- Job: close the rear of a small servo motor's frame, hold the rear bearing and carry the encoder. Sizes in mm from the face on the frame, on the shaft axis.
- Frame: bore 36, O-ring 36.5 x 1, a 2.1 hole at (12.3, -17.5) for a 2 mm clocking pin that is pressed into the bracket. The motor runs on 200 V: the frame's bare end face and the M3 screws earth the bracket.
- Two M3 screws pass at (-17, 17) and (17, -17); their 6 mm washers seat 5.3 behind the face.
- The motor's M4 mounting screws, at (16.3, 16.3) and (-16.3, -16.3), are turned from behind: the key must pass the bracket.
- Bearing 6 x 19 x 6, from 1.5 in front of the face to 4.5 behind. The outer ring must slide; a wave washer behind it needs 1.0. Load 71 N.
- Encoder optics: seat 7.5 behind the face, on a 10.94 pilot 1.2 long and a 1.9 peg at radius 14.4, 330°. Three M2 screws at radius 14.4 (30°, 150°, 270°) enter by 4.4.
- Encoder cover: M2.5 screws at (-17.3, 9.9) and (17.3, -9.9), entering by 3.3. Its gasket seals on the rim of the rear face, 7.5 behind the face on the frame.
- 100,000 a year, indoors, IP65.

The optics of the encoder have to sit true to the bearing, since the disc turns with the shaft, so the two bores matter most. The bracket is die-cast in A380, and the 19.01 mm bearing seat and the 11 mm optics pilot are bored in one chucking. The seat lets the outer ring slide. It goes 5.5 mm deep, which leaves the washer its 1.0 mm.

A 35.96 mm spigot, 1.6 mm high, centres the bracket in the frame. The O-ring groove round it is 0.8 mm deep, for 20 % squeeze.

The plate is 7.5 mm thick. A cored ring 4.6 mm deep round the bearing boss takes out metal and leaves a 2.9 mm floor. That is too thin for M2 screws that enter by 4.4 mm, so three bosses bridge the ring at those screws, and a lower one stands at the peg. Two corner lugs, 5.3 mm thick, take the M3 screws. The outside is painted; the face on the frame and the seats of the M3 screws' washers stay bare, to earth the bracket.

The model, in CadQuery:

```python
"""Rear bracket. z = 0 is its face on the frame, and z points into the frame; FRAME_Z, BRACKET_Z and REAR_BEARING_Z count from the motor's mounting face."""

from math import cos, radians, sin, tan
import cadquery as cq

FLANGE_T = 5
TIE = 17
CAST_DRAFT = 2.2
CORE_DRAFT = 5
CAST_R = 0.6
LEAD_IN = 0.3
PITCH = {2: 0.4, 2.5: 0.45, 3: 0.5}  # ISO metric coarse
FRAME_L = 28.4
FRAME_R = 2.6
NOTCH, NOTCH_R = 12.2, 5.5  # keeps two corners open for the key of the mounting screws
REAR_BORE = 36
SPIGOT_H = 1.6
SPIGOT_PLAY = 0.04
TIE_HOLE = 3.2
PIN_AT = (12.3, -17.5)
PIN_D = 2
PIN_SEAT = 2.5
CORD, GROOVE_W, GROOVE_DEPTH = 1, 1.5, 0.8  # O-ring in the joint with the frame
REAR_RING = 36.5
BRACKET, BRACKET_T, BRACKET_TOP, BRACKET_STEM, LUG, LUG_T = 40.4, 7.5, 20.7, 24.8, 39.8, 5.3
POCKET_RADII, POCKET_DEPTH = (11.4, 16.4), 4.6
HOLDER_PILOT = 11
COVER = 41
LOBE = 26.6
LOBE_R = 3
BARREL = 40.8
COVER_SCREWS = (34.6, 19.8)
REAR_BEARING_Z = -37.9
REAR_SEAT_D = 19.01
WAVE_GAP = 1
POST_RADIUS = 14.4
POST_ANGLES = (30, 150, 270)
PEG_ANGLE = 330
PEG_H = 1.5
PEG_HOLE = 2
FRAME_Z = -FLANGE_T
BRACKET_Z = FRAME_Z - FRAME_L
REAR_SEAT_DEPTH = BRACKET_Z - REAR_BEARING_Z + WAVE_GAP
TIE_SPOTS = [(-TIE, TIE), (TIE, -TIE)]


def polar(radius, angle):
    return radius * cos(radians(angle)), radius * sin(radians(angle))


def grid(across, along):
    return [(sx * across / 2, sy * along / 2) for sx in (-1, 1) for sy in (-1, 1)]


COVER_SPOTS = grid(*COVER_SCREWS)[1:3]
POST_SPOTS = [polar(POST_RADIUS, angle) for angle in POST_ANGLES]
HOLDER_PEG = polar(POST_RADIUS, PEG_ANGLE)


def turned(*points):
    """A turned solid, from the (radius, z) points of half its section."""
    return cq.Workplane("XZ").polyline(points).close().revolve(360, (0, 0, 0), (0, 1, 0))


def tube(bore, outside, start, end):
    return turned((bore / 2, start), (outside / 2, start), (outside / 2, end), (bore / 2, end))


def groove_diameters(bore):
    """Inner and outer wall of a face O-ring's groove."""
    middle = bore + CORD + 0.2
    return middle - GROOVE_W, middle + GROOVE_W


def ring_groove(bore):
    return tube(*groove_diameters(bore), -GROOVE_DEPTH, 0)


def dowel_hole():
    """Reamed for an m6 dowel, below z = 0."""
    r, drill, depth = PIN_D / 2, (PIN_D - 0.2) / 2, PIN_SEAT + 0.6
    return turned((0, 0), (r, 0), (r, -PIN_SEAT), (drill, -PIN_SEAT), (drill, -depth), (0, -depth - drill * tan(radians(20))))


def frame_outline(width, notch):
    """A square, round at the tie screws and notched behind the mounting holes."""
    reach = notch + 0.1
    return (
        cq.Sketch()
        .rect(width, width)
        .push([(notch + 10, notch + 10), (-notch - 10, -notch - 10)])
        .rect(20, 20, mode="s")
        .reset()
        .vertices(">(1,1,0) or <(1,1,0)")
        .fillet(0.5)
        .reset()
        .vertices(">(1,-1,0) or <(1,-1,0)")
        .fillet(FRAME_R)
        .reset()
        .vertices(cq.selectors.BoxSelector((-reach, -reach, -1), (reach, reach, 1)))
        .fillet(NOTCH_R)
        .reset()
    )


def cross_outline(width, top, stem, corner=0.7):
    """Outline of the encoder end: a barrel with a lobe on each side."""
    return (
        cq.Sketch()
        .rect(width, LOBE)
        .push([(0, (top - width / 2) / 2)])
        .rect(stem, top + width / 2)
        .reset()
        .circle((BARREL - COVER + width) / 2)
        .clean()
        .reset()
        .vertices("not(>(1,-1,0) or <(1,-1,0))")
        .fillet(corner)
        .reset()
        .vertices(">(1,-1,0) or <(1,-1,0)")
        .fillet(LOBE_R)
        .reset()
    )


def bracket_plate():
    lugs = cq.Workplane("XY").placeSketch(frame_outline(LUG, NOTCH)).extrude(-LUG_T, taper=CAST_DRAFT)
    return (
        cq.Workplane("XY")
        .placeSketch(cross_outline(BRACKET, BRACKET_TOP, BRACKET_STEM))
        .extrude(-BRACKET_T, taper=CAST_DRAFT)
        .union(lugs)
    )


def bracket_pocket():
    """The cored ring round the bearing boss, less the screw bosses that bridge it."""
    inner, outer = POCKET_RADII
    mouth = SPIGOT_H + 0.5
    slope = tan(radians(CORE_DRAFT - 1))
    lean = (mouth + POCKET_DEPTH) * slope
    pocket = (
        turned((inner, mouth), (outer, mouth), (outer - lean, -POCKET_DEPTH), (inner + lean, -POCKET_DEPTH))
        .faces("<Z")
        .edges()
        .fillet(CAST_R)
    )
    for angle, top in [*((a, 0) for a in POST_ANGLES), (PEG_ANGLE, -3.5)]:
        half = 4.4 / 2
        foot = half + (top + POCKET_DEPTH) * slope
        rib = (
            cq.Workplane("YZ", origin=((inner + outer) / 2 - 4, 0, 0))
            .polyline([(-half, top), (-foot, -POCKET_DEPTH), (foot, -POCKET_DEPTH), (half, top)])
            .close()
            .extrude(8)
        )
        pocket = pocket.cut(rib.rotate((0, 0, 0), (0, 0, 1), angle))
    return pocket


COVER_THREAD = (2.5, 4.4, 5.2)
POST_THREAD = (2, 5.4, 6.1)


def tapped_hole(size, thread, depth):
    """A blind tapped hole below z = 0."""
    core = (size - PITCH[size]) / 2
    return turned((0, 0), (size / 2, 0), (size / 2, -thread), (core, -thread), (core, -depth), (0, -depth - core * tan(radians(20))))


spigot, seat, pilot, c = (REAR_BORE - SPIGOT_PLAY) / 2, REAR_SEAT_D / 2, HOLDER_PILOT / 2, LEAD_IN
bracket = (
    bracket_plate()
    .union(turned((0, 0), (spigot, 0), (spigot, SPIGOT_H - c), (spigot - c, SPIGOT_H), (0, SPIGOT_H)))
    .cut(bracket_pocket())
    .cut(turned((0, SPIGOT_H), (seat + c, SPIGOT_H), (seat, SPIGOT_H - c), (seat, -REAR_SEAT_DEPTH), (pilot, -REAR_SEAT_DEPTH),
                (pilot, c - BRACKET_T), (pilot + c, -BRACKET_T), (0, -BRACKET_T)))
    .cut(ring_groove(REAR_RING))
    .cut(cq.Workplane("XY").pushPoints(TIE_SPOTS).circle(TIE_HOLE / 2).extrude(-BRACKET_T))
    .cut(dowel_hole().translate((*PIN_AT, 0)))
    .cut(cq.Workplane("XY", origin=(*HOLDER_PEG, -BRACKET_T)).circle(PEG_HOLE / 2).extrude(PEG_H + 0.5))
)
for spots, thread in ((COVER_SPOTS, COVER_THREAD), (POST_SPOTS, POST_THREAD)):
    hole = tapped_hole(*thread).rotate((0, 0, 0), (1, 0, 0), 180)
    for spot in spots:
        bracket = bracket.cut(hole.translate((*spot, -BRACKET_T)))

result = bracket
```
